- For an engineer shaping the stator iron of a 1 kW magnet motor with eight poles, running at 140 Hz.
- Rotor: 61 mm across. Housing bore: 104 mm, in aluminium, warmed when the stack goes in.
- Stack length about 45 mm.
- Twelve coils, one round each tooth, of 116 turns of wire that is 0.79 mm over the enamel. They fill the slots almost completely, so they must be wound in layers from outside.
- Insulation 0.25 mm thick lines each coil side.
- A 3 mm pin, reaching in from the housing to 48.7 mm from the axis, stops the stack from turning.
- 640,000 sheets a year.

Full slots leave no lane for a winding needle, so the stack must open. The die shears the yoke from each slot to a 1 mm hinge hole near the rim, and leaves 0.45 mm of steel outside it to bend. At one slot a notch in the rim takes the hinge's place and the ring parts. The twelve teeth then open out as a chain and close again after winding. The sheared edges have no width, so the magnetic joint stays tight.

At 140 Hz I choose thin, low-loss sheet: M270-35A, 0.35 mm. The outside is 104.09 mm, which gives 0.09 mm of shrink fit to hold the chain closed. The aluminium outgrows the steel by about 0.01 mm for every 10 K that both warm up, so the fit lasts to some 90 K above room temperature. The 62 mm bore leaves a 0.5 mm gap to the rotor. Teeth are 8.4 mm wide; the yoke is 5 mm, since it carries half a pole's flux, which is about 0.58 of a tooth's and needs 4.85 mm. The hinge holes leave 4.05 mm of it and the open notch 3.6 mm, so the yoke saturates first at these short necks. Slot mouths are 2 mm. The notch for the pin sits behind a tooth, where the iron is deepest, and also lines up the sheets.

The part in build123d (millimetres):

```python
"""Stator sheet, with the chain closed. The sheared joints have no width and are not drawn: each runs outward from the middle of a slot's floor to its hinge hole, or to the notch in the rim."""

import math
from functools import cache
from build123d import *

DOWEL_D = 3
STATOR_PIN_L = 6
STATOR_PIN_TOP = 54.7
SHRINK_FIT = 0.09
STATOR_SHEET = 0.35
STATOR_D = 104
STATOR_BORE = 62
SLOTS = 12
TOOTH_W, SLOT_IN, SLOT_OUT, SLOT_MOUTH, SLOT_CORNER = 8.4, 32.6, 47, 2, 0.6
HINGE_D, HINGE_PCD, OPEN_NOTCH_D = 1, 102.2, 2.8


def polar(radius, angle):
    return radius * math.cos(math.radians(angle)), radius * math.sin(math.radians(angle))


DOWEL_PLAY = 0.1
SLOT_TURN = 180 / SLOTS
SLOT_ANGLES = [SLOT_TURN + 360 * k / SLOTS for k in range(SLOTS)]
OPEN_SLOT = SLOTS * 3 // 4  # opposite the pin, a notch in the rim takes the hinge's place, and the chain opens
HINGE_HOLES = [(polar(STATOR_D / 2, angle), OPEN_NOTCH_D) if k == OPEN_SLOT else (polar(HINGE_PCD / 2, angle), HINGE_D) for k, angle in enumerate(SLOT_ANGLES)]


def half_slot(inset=0.0, gap=0.0):
    """The room beside the tooth on +x, on its +y side: inset from tip, tooth and yoke, and gap short of the slot's middle."""
    with BuildSketch() as room:
        with Locations((SLOT_IN + inset, TOOTH_W / 2 + inset)):
            Rectangle(SLOT_OUT, SLOT_OUT, align=Align.MIN)
        Circle(SLOT_OUT - inset, mode=Mode.INTERSECT)
        with Locations(polar(gap, SLOT_TURN - 90)):
            Rectangle(STATOR_D, STATOR_D, rotation=SLOT_TURN, align=Align.MIN, mode=Mode.SUBTRACT)
        fillet(room.vertices().group_by(Axis.Y)[0], SLOT_CORNER - inset)
    return room.sketch


@cache
def slot_outline():
    """A slot with its mouth; its middle is +x."""
    half = Rot(0, 0, -SLOT_TURN) * half_slot()
    with BuildSketch() as slot:
        add(half)
        add(mirror(half, Plane.XZ, mode=Mode.PRIVATE))
        with Locations((SLOT_IN, 0)):
            Rectangle(2 * (SLOT_IN + 1) - STATOR_BORE, SLOT_MOUTH)
        fillet(slot.vertices().filter_by(lambda v: v.X > SLOT_IN and abs(abs(v.Y) - SLOT_MOUTH / 2) < 0.01), SLOT_CORNER)
    return slot.sketch


def stator_notch():
    """Lines the sheets up as they are stacked, and takes the stator's pin."""
    with BuildSketch() as notch:
        with Locations((0, STATOR_PIN_TOP - STATOR_PIN_L - 0.3)):
            RectangleRounded(DOWEL_D + DOWEL_PLAY, STATOR_PIN_L - 1, 0.3, align=(Align.CENTER, Align.MIN))
    return notch.sketch


def stator_sheet_outline():
    with BuildSketch() as sheet:
        Circle((STATOR_D + SHRINK_FIT) / 2)
        Circle(STATOR_BORE / 2, mode=Mode.SUBTRACT)
        with PolarLocations(0, SLOTS, SLOT_TURN):
            add(slot_outline(), mode=Mode.SUBTRACT)
        for spot, d in HINGE_HOLES:
            with Locations(spot):
                Circle(d / 2, mode=Mode.SUBTRACT)
        add(stator_notch(), mode=Mode.SUBTRACT)
    return sheet.sketch


with BuildPart() as sheet:
    extrude(stator_sheet_outline(), amount=STATOR_SHEET)

result = sheet.part
```
